This part carries the flux of a 24-pole magnet cup, 151.5 mm inside and 30 mm long, through 18 coils at 20° steps, at up to 1,100 Hz. From the crank axis, coils and insulation fill R47.2 to R73.0 and take 5.1 mm on each flank of the steel inside them; neighbouring coils must stay 2 mm apart. Peak flux in a coil is about 0.17 mWb. The part sits on a 74.6 mm crankcase spigot, 9 mm long, under four No. 10 screws on an 84.5 mm circle. Midway between two screws, a clamp needs three 4.2 mm holes on that circle, 20° apart and in line with the gaps between coils. Wire joints 6 mm thick must pass between neighbouring pole faces. It works in oil at up to 150 °C, and 100,000 are needed a year.

Alternating flux at up to 1,100 Hz rules out solid steel. I stack 52 sheets of 0.5 mm M400-50A to 26 mm, all with one outline from a progressive die, and bond them.

- **Teeth:** 4.2 mm wide, at 0.17 / (4.2 × 26) × 1,000 = 1.56 T. The coils then stand 2.5 mm apart at the root. The outer sheets are coined to R0.4 so that no sharp edge meets the insulation.
- **Shoes:** 19 mm wide, 2.0 mm thick in the middle and 1.4 mm at the ends. They leave over 6.6 mm for the joints. The 150 mm outside diameter gives a 0.75 mm air gap.
- **Register:** the bore is punched at 74.2 mm, then turned to 74.6 H8 for 10 mm with a 0.4 mm lead-in. Punched edges alone would not centre the core in so small a gap.
- **Holes:** 5.2 mm for the screws, three of 4.2 mm for the clamp, and a 3.2 mm index hole.

CAD program (build123d, mm):

```python
"""Core."""

from functools import cache
from math import cos, radians, sin, tan
from build123d import *

POLES = 18
PITCH = 360 / POLES
OUTER_R, RING_R, BORE_R = 75, 47.2, 37.1
STACK = 26
REGISTER_D, REGISTER_L, LEAD_IN = 74.6, 10, 0.4  # for the crankcase boss
TOOTH_W, EDGE_R = 4.2, 0.4
SHOE_W = 19
HOLE_CIRCLE = 84.5
MOUNT_D, PEG_HOLE_D, INDEX_D, INDEX_AT = 5.2, 4.2, 3.2, 105
LEAD_SLOTS = [180 + k * PITCH for k in (-1, 0, 1)]
LINER = 0.8
DRAFT = 0.5
SWELL = STACK / 2 * tan(radians(DRAFT))
TURN_PITCH = 1.6
LAYER_TURNS = 15
COIL_FROM = RING_R + LINER + SWELL
COIL_TO = COIL_FROM + LAYER_TURNS * TURN_PITCH
SHOE_BACK = COIL_TO + LINER + SWELL


def polar(r, angle, z=0):
    return Vector(r * cos(radians(angle)), r * sin(radians(angle)), z)


@cache
def punched_stack():
    with BuildPart() as stack:
        with BuildSketch():
            Circle(RING_R)
            with PolarLocations(SHOE_BACK, POLES, PITCH / 2):
                Rectangle(4, SHOE_W, align=(Align.MIN, Align.CENTER))
            Circle(OUTER_R, mode=Mode.INTERSECT)
        extrude(amount=STACK)
        # Teeth, whose outer sheets are coined round where the insulation wraps them
        with BuildSketch(*[place * Plane.YZ.location for place in PolarLocations(RING_R - 1, POLES, PITCH / 2)]):
            RectangleRounded(TOOTH_W, STACK, EDGE_R, align=(Align.CENTER, Align.MIN))
        extrude(amount=SHOE_BACK - RING_R + 1)
        Hole(BORE_R)
        with PolarLocations(HOLE_CIRCLE / 2, 4, 45):
            Hole(MOUNT_D / 2)  # close fit for No. 10 screws, ASME B18.2.8
        with Locations([polar(HOLE_CIRCLE / 2, a) for a in LEAD_SLOTS]):
            Hole(PEG_HOLE_D / 2)
        with Locations(polar(HOLE_CIRCLE / 2, INDEX_AT)):
            Hole(INDEX_D / 2)
    return stack.part


stack, register = punched_stack(), REGISTER_D / 2
with BuildPart() as core:
    add(stack)
    # Register that centres on the crankcase boss
    with BuildSketch(Plane.XZ.shift_origin((0, 0, STACK))):
        Polygon((BORE_R - 1, 0), (register + LEAD_IN, 0), (register, -LEAD_IN), (register, -REGISTER_L), (BORE_R - 1, -REGISTER_L - 3), align=None)
    revolve(mode=Mode.SUBTRACT)

result = core.part
```
